Before a fuse switch can be opened, a thumb pushes this piece 4 mm towards the middle of the lid, which draws back a lock bolt behind the lid's front. Across from the centreline, up from the fuses' middle and out from the mounting plate, the lid has a bed at 43.2 to 86.8 mm, 82.25 to 96.25 mm up, its floor 109 mm out and 1 mm deep, with two slots 6.5 x 10 mm centred on 62 and 73 mm, 91.3 mm up. The bolt's plate lies with its front 101.5 mm out and has two 3.2 mm holes that stand at 64 and 75 mm when locked, for 2.9 mm screws from behind reaching 6 mm past that face; a sealing wire crosses the bed floor at 50.5 mm and must fit only when locked. It has to be seen at a glance, and may stand out to 115 mm.

A thumb piece that is also half of the lock should be stiff and easy to spot, so it is moulded in blue PA6-GF30 V0.

The plate is 39.6 mm long in a bed of 43.6 mm, so the bed's ends give exactly the 4 mm of travel. It is 2.2 mm thick, with a ridge 1 mm high at its inner end for the thumb.

Two studs of 6 mm diameter pass through the slots and stand on the bolt's plate. They guide the slide and set the distance between the two pieces, so tightening the screws does not clamp the lid. Their 2.3 mm bores take the thread and stop 1.7 mm under the front face, which stays closed.

A slot 1.2 mm wide across the back lies over the sealing wire when locked. Once sealed, the wire sits in it and holds the slide. Everything lies along one direction, so the mould only opens and shuts.

The model, in OpenSCAD:

```openscad
// Lock slide.

$fn = 96;

DRAFT = 0.5;
RIB = 2;
GROOVE_W = 1.2;
LID_Z = [74.5, 110];
FRONT = LID_Z[1];
SLIDE_X = [47.2, 86.8];
SLIDE_Y = [82.5, 96];
SLIDE_Z = [109, 111.2];
SEAL_X = 50.5;
STUD_X = [64, 75];
STUD_Y = 91.3;
STUD_D = 6;
LOCK_PILOT = 2.3;
LOCK_Z = [98, 101.5];
eps = 0.01;

function about(middle, width) = [middle - width / 2, middle + width / 2];
function wider(pair, by) = [pair[0] - by, pair[1] + by];

// A rectangle over two spans, with corners of radius r.
module span(us, vs, r = 0) {
    translate([us[0], vs[0]])
        offset(r = r) offset(delta = -r)
            square([us[1] - us[0], vs[1] - vs[0]]);
}

module block(xs, ys, zs) {
    translate([xs[0], ys[0], zs[0]])
        cube([xs[1] - xs[0], ys[1] - ys[0], zs[1] - zs[0]]);
}

// A block that narrows upwards, with its root sunk by eps.
module pad(xs, ys, zs, draft = DRAFT) {
    w = xs[1] - xs[0];
    d = ys[1] - ys[0];
    h = zs[1] - zs[0];
    inset = 2 * h * tan(draft);
    hull() {
        translate([xs[0] + w / 2, ys[0] + d / 2, zs[0]])
            linear_extrude(height = h, scale = [(w - inset) / w, (d - inset) / d])
                square([w, d], center = true);
        block(xs, ys, [zs[0] - eps, zs[0]]);
    }
}

// A round boss that narrows downwards, with its root sunk by eps.
module stud(d, zs, draft = DRAFT) {
    h = zs[0] - zs[1];
    hull() {
        translate([0, 0, zs[1]])
            cylinder(h = h, r1 = d / 2 - h * tan(draft), r2 = d / 2);
        translate([0, 0, zs[0]])
            cylinder(h = eps, d = d);
    }
}

difference() {
    union() {
        translate([0, 0, SLIDE_Z[0]])
            linear_extrude(height = SLIDE_Z[1] - SLIDE_Z[0])
                span(SLIDE_X, SLIDE_Y, r = 0.8);

        // thumb ridge
        pad([SLIDE_X[0], SLIDE_X[0] + RIB], wider(SLIDE_Y, -1),
            [SLIDE_Z[1], SLIDE_Z[1] + 1], draft = 15);

        for (x = STUD_X)
            translate([x, STUD_Y, 0])
                stud(STUD_D, [SLIDE_Z[0], LOCK_Z[1]]);
    }

    // passes the sealing wire when locked
    block(about(SEAL_X, GROOVE_W), wider(SLIDE_Y, eps), [SLIDE_Z[0] - eps, FRONT]);

    for (x = STUD_X)
        translate([x, STUD_Y, LOCK_Z[1] - eps])
            cylinder(h = SLIDE_Z[0] + 0.5 - LOCK_Z[1] + eps, d = LOCK_PILOT);
}
```
